- Purpose: hold a 15 mm cable bundle still, just behind a robot's hollow forearm tube, so that the bundle twists inside the tube and doesn't rub at its mouth.
- Datum: the tube's axis, and the flat rear face of the gear cover.
- The tube is 80 mm in diameter, stands 6 mm out of that face, and turns ±300°. A 100 mm shaft seal round it must stay free.
- Cover threads: two M6, 92 mm below the axis, 32 mm apart.
- Cable clamp: its middle is 76 mm behind the face. It is 30 mm long, 40 mm wide, has two M6 screws 26 mm apart, and its seat lies 16.5 mm below the bundle's centre, which must be on the axis.
- Pull from the cables: up to 100 N along the axis.
- Oil mist. 400 a year.

The clamp must sit on the axis, but the only threads are 92 mm below it, with a turning tube between. A strip 60 mm wide goes round the tube's end: an upright foot on the cover, a sloping web, and a level shelf for the clamp. Two bends of 43° and 47° do this, and the web passes the tube's edge by almost 9 mm. The foot leaves the cover below the seal.

A 100 N pull on the axis bends the foot most at its screw holes. There 9,200 Nmm on 195 mm³ gives 47 MPa, which 5 mm of S235 takes easily.

The clamp's M6 screws go into threads cut straight through the shelf, so no nuts are needed underneath. The piece is laser-cut, bent, tapped and zinc-plated against the oil mist.

The model, in FreeCAD:

```python
"""Tail bracket.

x points forward, y to the robot's left and z up. The tube's axis runs along x at y = 0, z = 200, and the gear cover's rear face lies at x = -556.
"""

import FreeCAD as App
import Part
from FreeCAD import Vector

ELBOW_OFFSET = 200
CLEARANCE = {3: 3.4, 4: 4.5, 5: 5.5, 6: 6.6, 8: 9, 10: 11, 12: 13.5, 16: 17.5, 20: 22, 24: 26}


def folded(path, thickness, width):
    """A bent sheet: the line of one face in x and z, the sheet to the left of it, and its width centred on y = 0."""
    radius = 1.5 * thickness
    near = [Vector(x, -width / 2, z) for x, z in path]
    ways = [(b - a).normalize() for a, b in zip(near, near[1:])]
    sides = [Vector(-way.z, 0, way.x) for way in ways]
    far = [near[0] + sides[0] * thickness]
    for corner, a, b in zip(near[1:-1], sides, sides[1:]):
        far.append(corner + (a + b) * (thickness / (1 + a.dot(b))))
    far.append(near[-1] + sides[-1] * thickness)

    outline = Part.makePolygon(near + far[::-1] + near[:1])
    sheet = Part.Face(outline).extrude(Vector(0, width, 0))

    # both bends turn away from the sheet's left side
    for corners, r in ((near[1:-1], radius), (far[1:-1], radius + thickness)):
        middles = [corner + Vector(0, width / 2, 0) for corner in corners]
        edges = [e for e in sheet.Edges if any((e.CenterOfMass - m).Length < 0.01 for m in middles)]
        sheet = sheet.makeFillet(r, edges)
    return sheet


CLAMP_GROUPS = {12: (20, 34, 27), 18: (26, 40, 33), 25.4: (33, 48, 36), 30: (40, 57, 42), 42: (52, 70, 58), 54: (66, 86, 66)}


def clamp_size(d):
    return next(size for largest, size in CLAMP_GROUPS.items() if d <= largest)


def clamp_bolts(d):
    """The places of the two screws of a block clamp for a bundle of diameter d."""
    pitch = clamp_size(d)[0]
    return ((0, -pitch / 2), (0, pitch / 2))


def clamp_height(d):
    return clamp_size(d)[2] / 2


TWIG = 15
CASE_FACE = -470  # on this face, points are (to the left, downward)
GEAR_COVER_HEIGHT = 86
THICKNESS = 5
BOLT = 6
TAIL_SHELF = ELBOW_OFFSET - clamp_height(TWIG)
TAIL_BRACKET = ((-652, TAIL_SHELF - THICKNESS), (-602, TAIL_SHELF - THICKNESS), (-561, 140), (-561, 90))
TAIL_BRACKET_FACE = CASE_FACE - GEAR_COVER_HEIGHT
TAIL_BRACKET_BOLTS = ((-16, 92), (16, 92))
TAIL_CLAMP = Vector(-632, 0, TAIL_SHELF)

bracket = folded(TAIL_BRACKET, THICKNESS, 60)

# Clearance holes to the gear cover
holes = [
    Part.makeCylinder(CLEARANCE[BOLT] / 2, THICKNESS, Vector(TAIL_BRACKET_FACE, y, ELBOW_OFFSET - down), Vector(-1, 0, 0))
    for y, down in TAIL_BRACKET_BOLTS
]

# Threads for the clamp, through the shelf
holes += [
    Part.makeCylinder(BOLT / 2, THICKNESS, TAIL_CLAMP + Vector(x, y, 0), Vector(0, 0, -1))
    for x, y in clamp_bolts(TWIG)
]

result = bracket.cut(holes)
Part.show(result)
```
